Two cast halves of an outdoor battery case meet at a flat flange, 670 x 322 mm with corners of 30. The seal between them is wanted, 30,000 a year.

- Its groove is milled in one flange, 2.38 mm wide and 2.0 mm deep; the groove's outer wall runs 1.4 mm inside the flange's edge.
- The other flange is flat. Both close metal to metal.
- Sixteen M4 screws sit inside the seal, up to 140 mm apart along the straights.
- It must keep out dust and water jets from -15 to 50 °C for the life of the product.
- The halves are brought together crosswise, with the groove open towards the other half. The seal must not drop out meanwhile.

The flanges fix the gap, so the squeeze depends only on the ring's height. At 2.6 in a groove of 2.0 it is 23%, enough to seal without a heavy load on flanges held every 140 mm. Rubber hardly changes in volume and needs room to spread sideways: a ring 1.6 wide, with edges rounded at 0.55, fills about 82% of the groove.

A ring that narrow would fall out during closing. Along its straights I add 24 round pips, 80 apart and 2.58 across. They are 0.2 wider than the groove and grip its walls. At 1.2 high they stay clear of the sealing faces.

Silicone keeps its spring in frost and sun. The ring is pressed endless, so there is no glued joint to leak. The mould parts at half height, through the middle of the pips, which keeps the flash off the top and bottom where it seals.

The part in FreeCAD (millimetres):

```python
"""Main gasket."""

import FreeCAD as App
import Part
from FreeCAD import Vector

UP = Vector(0, 0, 1)
WIDTH = 670
HEIGHT = 322
CORNER = 30
BOTTOM = 4
MIDDLE = BOTTOM + HEIGHT / 2
GROOVE_LAND = 1.4
GASKET_W = 1.6
GASKET_H = 2.6
GASKET_R = 0.55
MAIN_GROOVE_W = 25.4 * 3 / 32
PIP_PITCH, PIP_H, PIP_GRIP = 80, 1.2, 0.1
MAIN_FLANGE = (0, MIDDLE, WIDTH, HEIGHT, CORNER, MAIN_GROOVE_W)


def oblong(w, h, r):
    block = Part.makeBox(w, h, GASKET_H, Vector(-w / 2, -h / 2, 0))
    corners = [e for e in block.Edges if e.BoundBox.ZLength > GASKET_H / 2]
    return block.makeFillet(r, corners)


def band(w, h, r, start, width):
    """The strip that runs round an outline, from start outside it."""
    end = start + width
    outer = oblong(w + 2 * end, h + 2 * end, r + end)
    inner = oblong(w + 2 * start, h + 2 * start, r + start)
    return outer.cut(inner)


def seal_band(flange, grown):
    """The strip that the gasket's groove takes in a flange, grown on each side."""
    x, z, w, h, r, wide = flange
    inset = GROOVE_LAND + wide
    strip = band(w - 2 * inset, h - 2 * inset, r - inset, -grown, wide + 2 * grown)
    return strip.translated(Vector(x, z, 0))


flange = MAIN_FLANGE

x, z, w, h, _, wide = flange
inset = 2 * GROOVE_LAND + wide
gasket = seal_band(flange, (GASKET_W - wide) / 2)
rims = [e for e in gasket.Edges if e.BoundBox.ZLength < GASKET_H / 2]
gasket = gasket.makeFillet(GASKET_R, rims)

# Each pip is turned so that its seam lies inside the strip
pips = []
for dx, dy, nx, ny, turn in (
    (PIP_PITCH, h - inset, int(w / PIP_PITCH), 2, 0),
    (w - inset, PIP_PITCH, 2, int(h / PIP_PITCH), 90),
):
    for i in range(nx):
        for j in range(ny):
            pip = Part.makeCylinder(wide / 2 + PIP_GRIP, PIP_H)
            pip.Placement = App.Placement(
                Vector(
                    x + (i - (nx - 1) / 2) * dx,
                    z + (j - (ny - 1) / 2) * dy,
                    (GASKET_H - PIP_H) / 2,
                ),
                App.Rotation(UP, turn),
            )
            pips.append(pip)

result = gasket.fuse(pips)
Part.show(result)
```
